Design the spring that clamps a copper wire of 0.25 to 4 mm² (up to 2.6 mm thick) in a push-in terminal. It works in a copper window 3.1 mm wide. Take as datum the window's inner wall at the copper's top face: that wall is upright and 2.6 mm deep, and the contact wall opposite stands 6.65 mm away at the top and leans 15 degrees toward it going down. A housing boss 1.4 mm wide, its round head centred 4.2 mm up and about 0.6 mm behind the inner wall, away from the contact wall, is there to carry the spring, under a ceiling 5.85 mm up in a room 4.5 mm wide. The boss tapers down to a blunt tip 2.1 mm up, which backs the clamping leg's knee when the wire is pulled. The wire is pushed in along the contact wall and must then hold against a 60 N pull. To free it, a blunt plastic stem comes down between 1.1 and 2.45 mm outward, from 1.85 mm above the copper, and travels 2.7 mm. Yearly need: 10 million.

The wire has to push the spring aside going in and jam it coming out, so the clamping leg points down along the wire's path and meets the contact wall with its edge. I stamp and bend it from hard 301 stainless strip, 0.25 mm thick. Thicker strip would grip harder, but strain grows with thickness and the leg must swing about 31 degrees.

A 200-degree loop of 1.2 mm inside radius goes round the boss. The retaining leg ends in a straight 1.95 mm hook that lies on the window's inner wall. The strip is 4.2 mm wide for force, and 2.7 mm at both ends to enter the window with 0.2 mm a side; the shoulders at the hook rest on the copper.

The clamping leg has a flatter stretch of 2.6 mm, on which the stem rides and is pushed back up. The last 2.15 mm is 22 degrees steeper, so that the edge bites.

CAD program (FreeCAD, mm):

```python
"""Clamp spring. The retaining leg lies along z, the clamping leg on the +x side.

The origin, the loop's centre, sits 4.25 mm above the copper's top face and 0.55 mm behind the window's inner wall.
In the terminal the spring is turned 25 degrees about it, top away from the contact wall, so that the hook stands upright.
"""

import math

import FreeCAD as App
import Part
from FreeCAD import Vector

CLAMP_T = 0.25
SPRING_W = 4.2
SPRING_R = 1.2
LEG_L = 4.1
LEG_LEAN = 25
CREST = 22  # the button rides on the flatter part of the leg, which pushes it back; the steeper tip bites
CLAMP_SPRING = dict(thickness=CLAMP_T, heading=90 - LEG_LEAN, tips=(2.6, 5), tip_width=2.7,
                    runs=[(1.95, LEG_LEAN, SPRING_R), (LEG_L, -200, SPRING_R), (1.95, 65, SPRING_R), (2.6, -CREST, SPRING_R), (2.15, 0, 0)])


def directions(heading):
    """The way along the strip and the way to its left, in the XZ plane."""
    a = math.radians(heading)
    return Vector(math.cos(a), 0, math.sin(a)), Vector(-math.sin(a), 0, math.cos(a))


def cross_section(at, left, width, thickness):
    y, n = Vector(0, width / 2, 0), left * (thickness / 2)
    corners = [at - y - n, at + y - n, at + y + n, at - y + n]
    return Part.Face(Part.makePolygon(corners + corners[:1]))


def bent_strip(thickness, runs, heading, tips, tip_width):
    length = sum(straight + math.radians(abs(bend)) * (radius + thickness / 2)
                 for straight, bend, radius in runs)
    marks = tips[0], length - tips[1]  # both lie on straight runs

    def width_at(distance):
        return SPRING_W if marks[0] < distance < marks[1] else tip_width

    pieces = []
    at, done = Vector(), 0
    main_bend, centre = 0, Vector()
    for straight, bend, radius in runs:
        way, left = directions(heading)
        stops = [done] + [m for m in marks if done < m < done + straight] + [done + straight]
        for start, end in zip(stops, stops[1:]):
            face = cross_section(at, left, width_at((start + end) / 2), thickness)
            pieces.append(face.extrude(way * (end - start)))
            at = at + way * (end - start)
        done += straight
        if bend:
            side = 1 if bend > 0 else -1
            r = radius + thickness / 2
            arc_length = math.radians(abs(bend)) * r
            arc_center = at + left * (side * r)
            face = cross_section(at, left, width_at(done + arc_length / 2), thickness)
            pieces.append(face.revolve(arc_center, Vector(0, -side, 0), abs(bend)))
            heading += bend
            at = arc_center - directions(heading)[1] * (side * r)
            done += arc_length
            if arc_length > main_bend:
                main_bend, centre = arc_length, arc_center

    strip = pieces[0].multiFuse(pieces[1:]).removeSplitter()
    # the origin is the centre of the main bend
    return strip.translated(centre * -1)


result = bent_strip(**CLAMP_SPRING)
Part.show(result)
```
